- Two of these make a fork on top of a mower deck. A lift lever is pinned in each fork, and four forks carry the 40 kg deck.
- Measured from the pin's axis, the deck's top is 12.15 mm below. The deck is 3.04 mm sheet with a slot 20.3 × 5.06 mm under the pin.
- Pin: 9.95 mm in diameter.
- Lever: 6.35 mm thick, its end rounded to 10 mm about the pin. It turns 53 degrees and needs about 1 mm of play on each side.
- At full height, a motor's underside is 20 mm above the rear pins.
- Loads on a fork: 100 N of weight, 270 N fore and aft in a snag, and 540 N sideways, which one lug may take alone.
- The deck is washed down and stays damp.
- Make 4,800 a year.

At 4,800 a year this should be a small flat part that places itself. It is laser cut from 4.76 mm S235, with a tab 20 mm wide that drops into the deck's slot. The tab is 2.5 mm deep, less than the deck sheet, so nothing stands out underneath.

The sideways push governs. The lever presses on the lug's face at pin height, so 540 N × 12.15 mm gives 6.6 N m at the foot. The foot is 48 mm long: 48 × 4.76² / 6 = 181 mm³, and the stress is 36 MPa. The long foot also spreads the load into the thin deck.

From the foot the sides slope in to a rounded top 10 mm above the pin, no higher than the lever's own end. That leaves about 10 mm to the motor at full height. The hole is 10.5 mm, so that the pin still passes both lugs of a fork after welding and coating.

The model, in CadQuery:

```python
"""Deck hanger."""

from math import cos, radians, sin
import cadquery as cq


def polar(r, angle, centre=(0, 0)):
    return centre[0] + r * cos(radians(angle)), centre[1] + r * sin(radians(angle))


T_BEAM = 4.76
TAB_W = 20
PIVOT_Z = 269
ARM_L = 173
ARM_DROP = 9.6
ARM_END_R = 10
ARM_END = polar(ARM_L, 180 + ARM_DROP)
PIN_HOLE = 10.3
HANGER_Z = PIVOT_Z + ARM_END[1]
DECK_Z = 228
DECK_TAB_H = 2.5

foot = DECK_Z - HANGER_Z

tab = (
    cq.Workplane("XY")
    .box(TAB_W, DECK_TAB_H, T_BEAM, centered=(True, False, False))
    .translate((0, foot - DECK_TAB_H, 0))
)

hanger = (
    cq.Workplane("XY")
    .polyline([(-24, foot), (24, foot), (24, foot + 4), (8, ARM_END_R), (-8, ARM_END_R), (-24, foot + 4)])
    .close()
    .extrude(T_BEAM)
    .edges("|Z")
    .edges(">Y")
    .fillet(10)
    .union(tab)
    .faces(">Z")
    .workplane(origin=(0, 0, 0))
    .hole(PIN_HOLE + 0.2)
)

result = hanger
```
